- Holds a small camera and a lamp board over the gap between two mirror segments.
- Datum: the vertical mounting face is y = 0; x = 0 lies over the gap; z = 0 is the underside of the housing behind.
- The housing offers two M3 threads at x = ±19, z = 33.
- The camera is 26 mm square and weighs 45 g. It stands with its base at z = 9, centred at y = 29, and its 14 mm lens points down. Its M2 threads are at (−10, −10) and (10, 10) from its centre.
- The lamp board, 68 × 22 mm, hangs with its top at z = 4, centred at y = 66, on M3 screws 17 mm to either side.
- The mirror is 156 mm below the lens. The camera must look down within 0.2°.
- An accidental push at the outer end: 50 N.
- 12 a year.

The aim decides the process. A bent sheet angle can be out by 0.5°, which moves the view by 156 × tan 0.5° = 1.4 mm. Milling from a 6061 block cuts the wall and the shelf true to each other, and at 12 a year needs no tooling.

The shelf is 5 mm thick, from z = 4 to 9, so the camera stands on top and the lamps hang below at their given heights. It is 50 mm wide and 78 mm long, and backs the board across its 22 mm width; the board's ends stand out 9 mm on each side. The wall is 6 mm thick and rises to z = 42, above the fixing screws.

A 50 N push at the end gives 50 × 72 / (50 × 5² / 6) = 17 MPa at the wall. A 15 mm hole clears the lens. The lamp screws thread straight into the shelf. Black anodising keeps stray reflections out of the camera.

The part in build123d (millimetres):

```python
"""Edge bracket."""

from build123d import *

UP = (0, 0, 1)
BACK = (0, -1, 0)
HANG = (Align.CENTER, Align.CENTER, Align.MAX)
CLEAR = {2: 2.4, 3: 3.4, 4: 4.5, 5: 5.5, 6: 6.6, 8: 9, 10: 11, 12: 13.5}
EDGE_SCREWS = [(x, 0, 33) for x in (-19, 19)]
SHELF_LOW, SHELF_TOP = 4, 9
EDGE_CAMERA_Y = 29
LAMP_Y = 66
EDGE_CAMERA_SCREWS = [(-10, -10, 0), (10, 10, 0)]
LAMP_SCREWS = [(-17, 0, 0), (17, 0, 0)]


def seats(points, out=UP, lift=0):
    """A place at each point, with its z along the face's outward normal."""
    return [Plane(Vector(p) + Vector(out) * lift, z_dir=out).location for p in points]


def moved(place, points):
    return [tuple((place * Pos(*p)).position) for p in points]


def bore(points, out, d, depth):
    with Locations(*seats(points, out)):
        Cylinder(d / 2, depth, align=HANG, mode=Mode.SUBTRACT)


def plate(length, width, thick, radius, centre=(0, 0), z=0, mode=Mode.ADD):
    with BuildSketch(Plane.XY.offset(z)) as sketch:
        with Locations(centre):
            RectangleRounded(length, width, radius)
    extrude(sketch.sketch, thick, mode=mode)


with BuildPart() as part:
    plate(50, 78, SHELF_TOP - SHELF_LOW, 2, (0, 39), SHELF_LOW)
    plate(50, 6, 42 - SHELF_LOW, 2, (0, 3), SHELF_LOW)
    bore(EDGE_SCREWS, BACK, CLEAR[3], 6)
    bore([(0, EDGE_CAMERA_Y, SHELF_TOP)], UP, 15, SHELF_TOP)
    bore(moved(Pos(0, EDGE_CAMERA_Y, SHELF_TOP), EDGE_CAMERA_SCREWS), UP, CLEAR[2], SHELF_TOP)
    bore(moved(Pos(0, LAMP_Y, SHELF_TOP), LAMP_SCREWS), UP, 3, SHELF_TOP)

result = part.part
```
